- Two of these make the U-turn at the end of a cornet's valve slide, where air comes out along one leg and returns along the other.
- The legs are parallel, with axes 21 mm apart and an 11.7 mm bore.
- Each leg ends in a socket of 12.8 mm bore that takes the U-turn 5 mm deep. Datum: the sockets' open faces, which are level.
- On one of the two slides, a small pull knob sits on the outside at the top of the turn.
- Air pressure 0.2 bar, which pushes the turn outward with about 5 N. The player also pulls the slide out by it.
- Warm breath moisture inside, sweat outside.
- Two slides per instrument use it: 12,000 a year.

Legs 21 mm apart fix a centre-line radius of 10.5 mm. On a 12.7 mm tube the inside of the turn has a radius of only 4.15 mm, too tight for the tube bender. I therefore split the U along the plane of its centre line and press each half from ductile C260 brass. The halves are then brazed together, and the outside is buffed and lacquered.

Split there, each half is an open trough with no undercut, so it leaves the die directly. The two halves for this spacing are identical: one is simply turned over.

The outside is 12.7 mm, giving 0.1 mm for solder in the sockets, and the bore matches the legs at 11.7 mm. That leaves a 0.5 mm wall. A straight of 5 mm at each end fills the sockets, so the curve starts just outside them. Nothing slides on this part, but the two legs that it joins slide together in fixed tubes, with only 0.04 mm of play, so a wrong spacing would make them bind. With the ends true to 12.7 mm, the play in the sockets takes up an error of 0.1 mm in the 21 mm, provided that a jig holds the legs parallel and 21 mm apart during soldering.

CAD program (FreeCAD, mm):

```python
"""Crook half."""

import FreeCAD as App
import Part
from FreeCAD import Vector

BORE = 11.7
TUBE = 12.7
LAP = 5
SLIDES = {1: (180, -8, 13), 2: (250, -3, 18), 3: (0, -1, 18)}  # bearing, lower leg, upper leg


def half_tube(y, outside=TUBE, inside=BORE):
    """The upper half of the tube's section, centred on y."""
    a = Vector(0, y - outside / 2, 0)
    b = Vector(0, y + outside / 2, 0)
    c = Vector(0, y + inside / 2, 0)
    d = Vector(0, y - inside / 2, 0)
    edges = [
        Part.Arc(a, Vector(0, y, outside / 2), b).toShape(),
        Part.LineSegment(b, c).toShape(),
        Part.Arc(c, Vector(0, y, inside / 2), d).toShape(),
        Part.LineSegment(d, a).toShape(),
    ]
    return Part.Face(Part.Wire(edges))


n = 1
radius = (SLIDES[n][2] - SLIDES[n][1]) / 2

# too tight for the bender: two pressed halves are brazed together
bend = half_tube(-radius).revolve(Vector(0, 0, 0), Vector(0, 0, 1), 180)
legs = [half_tube(y).extrude(Vector(-LAP, 0, 0)) for y in (-radius, radius)]
half = bend.multiFuse(legs).removeSplitter()

result = half
Part.show(result)
```
